Needed: the upper of two crossed levers of poultry shears, blade and handle in one piece, 60,000 a year. Coordinates start at the pivot on the sliding plane, x to the tips, shears shut.
- Bolt: M6 × 1 from below, with a 7.9 mm shank ending at z = −1; a nut with a 12.2 mm flange locks it on top.
- Spring: coil radii 6.45 to 8.75, 2.35 mm deep here; 8 mm leg leaves tangentially at 196°, clockwise.
- Stop pin: 2.8 mm, 1.2 mm proud, radius 11.3; at −13° shut, −57° open.
- Scales: 5 mm each side, 14 mm overall about z = 0; 3.95 mm rivets at (−41, −8), (−84.5, −6), (−127.5, −16).
- Lower half: edge from (48, 0.5) to (100.5, −6.5); tail stops the cut at y = 0.5, x −147 to −138.
- Latch: 2 mm pin at (−143.7, −4.2); 45° pip beneath, 2.8 mm from it, rests at 107° and 225°.
- Squeeze: 300 N at x = −110, wet hand.

The handle must be centred on the sliding plane and the blade must lie above it. One 4 mm strip of 420 stainless, blanked and stepped by 1.75 mm, does both. It is drilled, tapped and milled soft, then hardened and ground to 3.75 mm at the pivot.

The M6 thread starts behind a 7.2 mm countersink, which leaves the bolt room to be screwed further in. The stop pin's groove is 1.5 mm deep, so the pin clears its floor by 0.3 mm. It ends the opening at 44°, but does not touch when shut, because the tails must take the closing load. Little more than 1 mm of steel stands between the groove's end and the outline; that is its weak spot.

The inner face bows 0.15 mm down at the tip, so the edges press where they cross. A spur at the front of the handle keeps a greasy hand off the blade. Under the tail, two 1.5 mm conical seats take the latch's pip.

The part in OpenSCAD (millimetres):

```openscad
// Upper half.

$fn = 96;
eps = 0.01;

OPENING = 44;
STEEL = 4;
GRIND = 0.25;  // ground off the inner face at the pivot
BLADE = STEEL - GRIND;
TIP = 100.5;
BOW = 0.15;
UPPER_BOW = [[20, 0], [55, 0.08], [TIP, BOW]];
TAPER_FROM = 20;  // the outer face falls toward the tip
TAPER = 0.7;
EDGE_ANGLE = 60;  // the steepest bevel that the grinder gives
TAIL_Y = 0.5;  // the tails meet here and stop the cut
STEP = STEEL / 2 - GRIND;
UPPER_STEP = [210, 21.5, 20, 6];  // way, start, slope, radius

// The corner of radius r at x on the straight from a to b.
function on(a, b, x, r) = [x, a[1] + (b[1] - a[1]) * (x - a[0]) / (b[0] - a[0]), r];

// The point at radius r and angle about the pivot.
function polar(r, angle) = r * [cos(angle), sin(angle)];

// Corners: x, y, radius
UPPER_TAIL = [[-135, TAIL_Y, 1.5], [-147, TAIL_Y, 1], [-147, -7.5, 1], [-139, -7.5, 4]];
UPPER_OUTSIDE = [[-133.5, -19, 35], [-128.5, -25, 2.5], [-117.5, -17, 18], [-86, -12, 250], [-47, -12, 18], [-38.5, -22, 2.5]];
UPPER_EDGE = [[-15.5, -12, 35], [6, -12, 60], [54, -17, 200], [85, -14.5, 70], [TIP, -8.5, 1]];
UPPER_SPINE = [[TIP, -6.4, 1], [-3.5, 12.5, 8]];
UPPER_INSIDE = [[-28, 0, 15], [-86, 2, 200], [-129.5, -8, 6]];
UPPER = concat(UPPER_TAIL, UPPER_OUTSIDE, UPPER_EDGE, UPPER_SPINE, UPPER_INSIDE);
UPPER_BEVEL = [
    [9, -16.5, 0],
    on(UPPER_EDGE[1], UPPER_EDGE[2], 12.5, 2),
    UPPER_EDGE[2],
    UPPER_EDGE[3],
    on(UPPER_EDGE[3], UPPER_EDGE[4], TIP + 3, 0)
];
UPPER_RIVETS = [[-41, -8], [-84.5, -6], [-127.5, -16]];
RIVET_HOLE = 4;
THREAD = 6;
MOUTH_D = 7.2;  // countersink of the upper half's thread, which leaves the bolt room to be screwed further in
WIRE_W = 2.3;
COIL_R = 7.6;
COIL_ANGLE = 2260;
LEG = 8;
RING_R = 7.5;
GROOVE_W = 3;
GROOVE_DEPTH = 2.6;
GROOVE_R = 0.5;
SLOT_FROM = 2.6;
LOWER_LEG = -20;  // where the lower leg leaves the coil; the upper leaves across from it, so that their side forces largely cancel
UPPER_LEG = LOWER_LEG - COIL_ANGLE - OPENING;
STOP_D = 2.8;
STOP_R = 11.3;
STOP_AT = -13;
STOP_ARC = OPENING + 1;
TRACK_DEPTH = 1.5;
STOP_END = STOP_AT - OPENING + (GROOVE_W - STOP_D) / 2 / STOP_R * 180 / PI;
LATCH_AT = [-143.7, -4.2];
LATCH_POSE = 79;
LATCH_FREE = 146;
LATCH_SHUT = 28;
PIP_R = 2.8;
SEAT_D = 1.5;
SEATS = [for (turn = [LATCH_SHUT, LATCH_FREE]) LATCH_AT + polar(PIP_R, LATCH_POSE + turn)];
LATCH_HOLE = 2.2;

function unit(v) = v / norm(v);
function left(v) = [-v[1], v[0]];
function xy(p) = [p[0], p[1]];

// The arc of radius r in the corner at "at"; large radii get more facets.
function arc(before, at, after, r) =
    let (
        back = unit(before - at),
        ahead = unit(after - at),
        half_angle = acos(back * ahead) / 2,
        centre = at + unit(back + ahead) * (r / sin(half_angle)),
        start = at + back * (r / tan(half_angle)) - centre,
        from = atan2(start[1], start[0]),
        turn = sign(cross(ahead, back)) * (180 - 2 * half_angle),
        n = ceil(abs(turn) / 360 * $fn * max(1, sqrt(r / 4)))
    )
    [for (i = [0 : n]) centre + polar(r, from + turn * i / n)];

// Straights from corner to corner, each corner with its own radius.
function rounded(corners) =
    let (n = len(corners))
    [for (i = [0 : n - 1])
        each (corners[i][2] == 0
            ? [xy(corners[i])]
            : arc(xy(corners[(i + n - 1) % n]), xy(corners[i]), xy(corners[(i + 1) % n]), corners[i][2]))];

// The mitred step to the left of a path at its point i.
function sideways(path, i) =
    let (
        a = max(i, 1),
        b = min(i, len(path) - 2),
        n1 = left(unit(path[a] - path[a - 1])),
        n2 = left(unit(path[b + 1] - path[b]))
    )
    (n1 + n2) / (1 + n1 * n2);

// A section in x and z, drawn out along y.
module along_y(width) {
    rotate([90, 0, 0])
        linear_extrude(height = width, center = true)
            children();
}

// The stepped strip: the blade off to one side, the tang about z = 0.
module stepped_strip(step) {
    way = step[0];
    start = step[1];
    slope = step[2];
    radius = step[3];
    knee = start + (radius + STEEL / 2) * tan(slope / 2);
    foot = knee + STEP / tan(slope);
    shift = STEEL / 2 * tan(slope / 2);
    section = [
        [-130, STEP + STEEL / 2, 0],
        [knee + shift, STEP + STEEL / 2, radius + STEEL],
        [foot + shift, STEEL / 2, radius],
        [180, STEEL / 2, 0],
        [180, -STEEL / 2, 0],
        [foot - shift, -STEEL / 2, radius + STEEL],
        [knee - shift, STEP - STEEL / 2, radius],
        [-130, STEP - STEEL / 2, 0]
    ];
    rotate(way) along_y(300) polygon(rounded(section));
}

// Ground inner face with its bow, up to the step
module ground() {
    way = UPPER_STEP[0];
    start = UPPER_STEP[1];
    profile = concat([[-60, 1], [-60, 0]], UPPER_BOW, [[TIP + 1, 1]]);
    intersection() {
        along_y(120) polygon([for (p = profile) [p[0], -p[1]]]);
        rotate(way)
            translate([start - 160, -100, -STEEL / 2])
                cube([160, 200, STEEL]);
    }
}

// Taper of the outer face
module taper() {
    translate([TAPER_FROM, 0, BLADE])
        rotate([0, TAPER, 0])
            translate([-100, -30, 0])
                cube([200, 60, 2]);
}

// Bevel of the edge: a triangle swept along the path
module bevel() {
    path = rounded(UPPER_BEVEL);
    lean = 1 / tan(EDGE_ANGLE);
    section = [[-lean / 2, -0.5 - BOW], [STEEL * lean, STEEL - BOW], [-lean / 2, STEEL - BOW]];
    last = len(path) - 1;
    points = [
        for (i = [0 : last], s = section)
            let (p = path[i] + sideways(path, i) * s[0])
            [p[0], p[1], s[1]]
    ];
    sides = [
        for (i = [0 : last - 1], k = [0 : 2])
            let (a = 3 * i + k, b = 3 * i + (k + 1) % 3)
            each [[a, a + 3, b + 3], [a, b + 3, b]]
    ];
    polyhedron(
        points = points,
        faces = concat([[0, 1, 2]], sides, [[3 * last + 2, 3 * last + 1, 3 * last]])
    );
}

// Section of a groove in the inner face; its floor has round corners.
module groove_section(depth) {
    hull() {
        translate([-GROOVE_W / 2, -eps]) square([GROOVE_W, eps]);
        for (side = [-1, 1])
            translate([side * (GROOVE_W / 2 - GROOVE_R), depth - GROOVE_R])
                circle(GROOVE_R, $fn = 32);
    }
}

// Round end of a groove
module groove_end(depth) {
    rotate_extrude()
        intersection() {
            groove_section(depth);
            translate([0, -1]) square([GROOVE_W, depth + 2]);
        }
}

// Spring groove and the slot for one leg
module spring_groove() {
    rotate_extrude()
        translate([RING_R, 0])
            groove_section(GROOVE_DEPTH);

    // the leg presses on the slot's outer wall
    rotate(UPPER_LEG)
        hull()
            for (y = [-SLOT_FROM, -LEG])
                translate([COIL_R + WIRE_W / 2 - GROOVE_W / 2, y, 0])
                    groove_end(GROOVE_DEPTH);
}

// The thread's countersink opens on the inner face
module thread_hole() {
    translate([0, 0, -1]) cylinder(d = THREAD, h = STEEL + 2);
    translate([0, 0, -eps])
        cylinder(r1 = MOUTH_D / 2 + eps, r2 = 0, h = MOUTH_D / 2 + eps);
}

// Groove for the stop pin
module track() {
    rotate(STOP_END) {
        rotate_extrude(angle = STOP_ARC, $fn = 192)
            translate([STOP_R, 0])
                groove_section(TRACK_DEPTH);
        for (angle = [0, STOP_ARC])
            rotate(angle)
                translate([STOP_R, 0, 0])
                    groove_end(TRACK_DEPTH);
    }
}

module through_hole(at, d) {
    translate([at[0], at[1], 0])
        cylinder(d = d, h = 2 * STEEL + 2, center = true);
}

// Seats for the latch's pip
module seats() {
    for (seat = SEATS)
        translate([seat[0], seat[1], -STEEL / 2 - eps])
            cylinder(r1 = SEAT_D / 2 + eps, r2 = 0, h = SEAT_D / 2 + eps);
}

module upper_half() {
    difference() {
        intersection() {
            linear_extrude(height = 2 * STEEL, center = true)
                polygon(rounded(UPPER));
            stepped_strip(UPPER_STEP);
        }
        ground();
        taper();
        bevel();
        spring_groove();
        for (rivet = UPPER_RIVETS) through_hole(rivet, RIVET_HOLE);
        thread_hole();
        track();
        through_hole(LATCH_AT, LATCH_HOLE);
        seats();
    }
}

upper_half();
```
